A drive tray's handle turns on this part, which goes in from below as the last step of joining handle and front. From the bottom up, measured in mm from the underside of the handle's lower boss, it passes that boss (0 to 3.3, bore 2.7), a fixed cheek (3.5 to 5.6, bore 2.48), a torsion spring with a 3.0 bore, a second fixed cheek (13.4 to 15.5, bore 2.48) and the handle's upper boss (15.7 to 19, bore 2.7), with free space above it up to 21.5. It enters through an opening 4.4 wide in the handle's underside, which lies 4 below the lower boss. Handle and cheeks are PC-ABS. The worst pull across the hinge is 170 N, shared by both ends. It must stay put for the life of the tray indoors, and 100,000 are made each year.

With 85 N at each end and about 3 mm between the middles of boss and cheek, the bending moment is 255 N mm. On a 2.5 mm shank that is 255 / 1.53 = 167 MPa, and on the knurl's 2.4 mm roots 255 / 1.36 = 188 MPa, which cold-headed C10C steel carries.

The shank is 20 mm long, so its full diameter fills the upper boss and only the tapered tip, 0.7 mm long, stands out above it. The taper finds the four bores and the spring on the way up. The head, 4 mm wide and 0.8 mm thick, passes the opening and stays 0.3 mm short of the lower boss, so it does not clamp the handle.

The pin grips the fixed cheeks, where the bores are 0.02 mm under its diameter, and the handle runs on it with 0.2 mm of play. Heading takes one blow. A straight knurl is then rolled where the pin lies in the lower cheek, and zinc plating protects it. With a plain shank the pin would not stay put: PC-ABS creeps, and moulded bores vary by more than 0.02 mm. The knurl runs from 3.9 to 5.8 mm above the head and has 24 crests, 2.6 mm across: 0.12 mm over the cheek's bore, yet 0.1 mm under that of the lower boss, which it passes on the way in.

The part in CadQuery (millimetres):

```python
"""Pivot pin, tip up. z = 0 is the head's upper face, 0.3 below the underside of the handle's lower boss."""

import cadquery as cq

PIN_D = 2.5
PIN_L = 20
PIN_HEAD = (4, 0.8)
KNURL_D = (2.4, 2.6)  # across roots and crests
KNURL_ZS = (3.9, 5.8)  # within the lower cheek
KNURL_CRESTS = 24

pin = (
    cq.Workplane("XZ")
    .polyline([
        (0, -PIN_HEAD[1]), (PIN_HEAD[0] / 2, -PIN_HEAD[1]), (PIN_HEAD[0] / 2, 0), (PIN_D / 2, 0),
        (PIN_D / 2, KNURL_ZS[0]), (PIN_D / 2 - 0.2, KNURL_ZS[0]),  # a core, which the knurl encloses
        (PIN_D / 2 - 0.2, KNURL_ZS[1]), (PIN_D / 2, KNURL_ZS[1]),
        (PIN_D / 2, PIN_L - 0.7), (PIN_D / 2 - 0.4, PIN_L), (0, PIN_L),
    ])
    .close()
    .revolve(360, (0, 0, 0), (0, 1, 0))
    .faces("<Z").edges().fillet(0.3)
)

# straight knurl that grips the lower cheek
knurl = cq.Workplane("XY", origin=(0, 0, KNURL_ZS[0])).moveTo(KNURL_D[1] / 2, 0)
for i in range(1, 2 * KNURL_CRESTS):
    knurl = knurl.polarLineTo(KNURL_D[(i + 1) % 2] / 2, i * 180 / KNURL_CRESTS)
knurl = knurl.close().extrude(KNURL_ZS[1] - KNURL_ZS[0])

result = pin.union(knurl)
```
